- Guards hoses and leads where they pass through a robot's hollow roll drive. It turns with the forearm.
- Datum: the drive's output face; plus is forward, into the forearm.
- Forearm: a Ø28 seat from 0 to +2, then a Ø22 cast hole to +9. The tube is held here only.
- Drive: bore Ø21. From -24.5 to -93.5 this is the input shaft, which runs at up to 3,125 rpm and must not be touched.
- Rear support: a ball bearing of 20 mm bore, from -100.5 to -107.5, in a case that ends at -111. The tube slides into it.
- Lines inside: six Ø4 hoses, one Ø6, leads of 3, 3, 2.5, 2.5 and 3.5 mm, and a 2.5 mm earth lead. They twist by ±190° and rub.
- 500 a year.

The lines need all the bore they can get between a fast shaft and themselves. The bearing fixes the outside at 19.99 mm, a sliding fit. That leaves 0.5 mm to the shaft all round. A wall of about 1 mm gives an 18 mm bore, which the lines fill to 181 / 324 = 56%, counted by squares of diameters. They can still shift as they twist.

I turn it from 6061 bar.

A flange of Ø28.03, 2 mm thick, is pressed into the forearm. The nose goes on to +9, so the lines run out over its 1 mm chamfer and not over the edge of the cast hole. The tail ends at -113, past the bearing and 2 mm out of the case, and is chamfered inside too.

CAD program (FreeCAD, mm):

```python
"""Cable tube."""

import FreeCAD as App
import Part
from FreeCAD import Vector

LEAD_IN = 0.5
TIGHT = 0.015
SLIP = 0.01  # the play of the tube in the bearing's bore, on the diameter
TUBE_BEARING = (20, 32, 7)
TUBE_BORE = 18
TUBE_L = 113
TUBE_FLANGE = (28, 2)
TUBE_NOSE = 9


def corners(points):
    """The corners of a closed outline of (radius, height). A negative third number is a corner's chamfer."""
    out = []
    for before, here, after in zip(points[-1:] + points[:-1], points, points[1:] + points[:1]):
        p = Vector(here[0], 0, here[1])
        if len(here) > 2:
            u = (Vector(before[0], 0, before[1]) - p).normalize()
            v = (Vector(after[0], 0, after[1]) - p).normalize()
            out += [p - u * here[2], p - v * here[2]]
        else:
            out.append(p)
    return out


def turn(profile):
    """Revolves a profile of (radius, height) about the Z axis."""
    points = corners(profile)
    face = Part.Face(Part.makePolygon(points + points[:1]))
    return face.revolve(Vector(0, 0, 0), Vector(0, 0, 1), 360)


C = -LEAD_IN  # a chamfer in a profile
TUBE_R = (TUBE_BEARING[0] - SLIP) / 2
CABLE_TUBE = [(TUBE_BORE / 2, -TUBE_L, C), (TUBE_R, -TUBE_L, -0.3), (TUBE_R, 0), (TUBE_FLANGE[0] / 2 + TIGHT, 0), (TUBE_FLANGE[0] / 2 + TIGHT, TUBE_FLANGE[1], -0.3),
              (TUBE_R + 0.5, TUBE_FLANGE[1]), (TUBE_R + 0.5, TUBE_NOSE, -0.3), (TUBE_BORE / 2, TUBE_NOSE, -1)]

result = turn(CABLE_TUBE)
Part.show(result)
```
